Design the seat for the left tilt bearing of a tilting cooker. Take the shaft's axis as datum. Two upright 40 mm square posts stand either side of it with their facing sides 160 mm apart, and the seat joins them. On its cabinet side sits a UCF210 flanged unit: 143 mm square, M14 bolts on a 111 mm square, and two 8.2 mm holes 64 mm above and below the axis for locating pins. On its other side is the sheet wall of the wet bay, with a 59 mm hole.

A 55 x 72 x 8 lip seal goes in from the cabinet side and stops against that wall. Its lip follows a shaft at most 0.25 mm off centre, while the unit's bolt holes are 16 mm. The bearing load is up to 1000 N in any direction, at slow swinging. 200 a year.

A flat plate that fills the gap between the posts does it: 160 x 160 mm, welded along both sides. The bearing's 143 mm flange then lies within its outline.

The bolts set the thickness. At 15 mm an M14 thread gets about one diameter of engagement, and the 72 mm seal bore holds the 8 mm seal with depth to spare. A 1 mm chamfer on the cabinet side leads the seal in.

Bolts in 16 mm holes could let the unit sit 1 mm off, four times what the lip allows. So two 8 mm dowels, 64 mm above and below the axis, locate it, and the bolts carry the load. Each dowel hole still has 12 mm of metal to the plate's edge.

The outline is laser-cut from 304. Seal bore, dowel holes and threads are then finished in one set-up on the mill, because their positions relative to each other are what centres the shaft in the seal.

The model, in CadQuery:

```python
"""Left tower plate."""

import cadquery as cq

TOWER = 160  # between the two posts of a tower
TOWER_T = 15
SEAL_OD = 72
BEARING_BOLTS = 111
BEARING_DOWELS, DOWEL = [(0, -64), (0, 64)], (8, 24)  # centre each unit on its seal, and its bolts carry the load

height = TOWER

result = (
    cq.Workplane("XY")
    .box(TOWER, height, TOWER_T, centered=(True, True, False))
    .edges("|Z")
    .fillet(4)
    .faces(">Z")
    .workplane(origin=(0, 0, TOWER_T))
    .pushPoints([(0, 0)])
    .hole(SEAL_OD)
    .rarray(BEARING_BOLTS, BEARING_BOLTS, 2, 2)
    .hole(14)
    .pushPoints(BEARING_DOWELS)
    .hole(DOWEL[0])
    .faces(">Z")
    .edges("%CIRCLE")
    .edges(cq.selectors.RadiusNthSelector(-1))
    .chamfer(1)
)
```
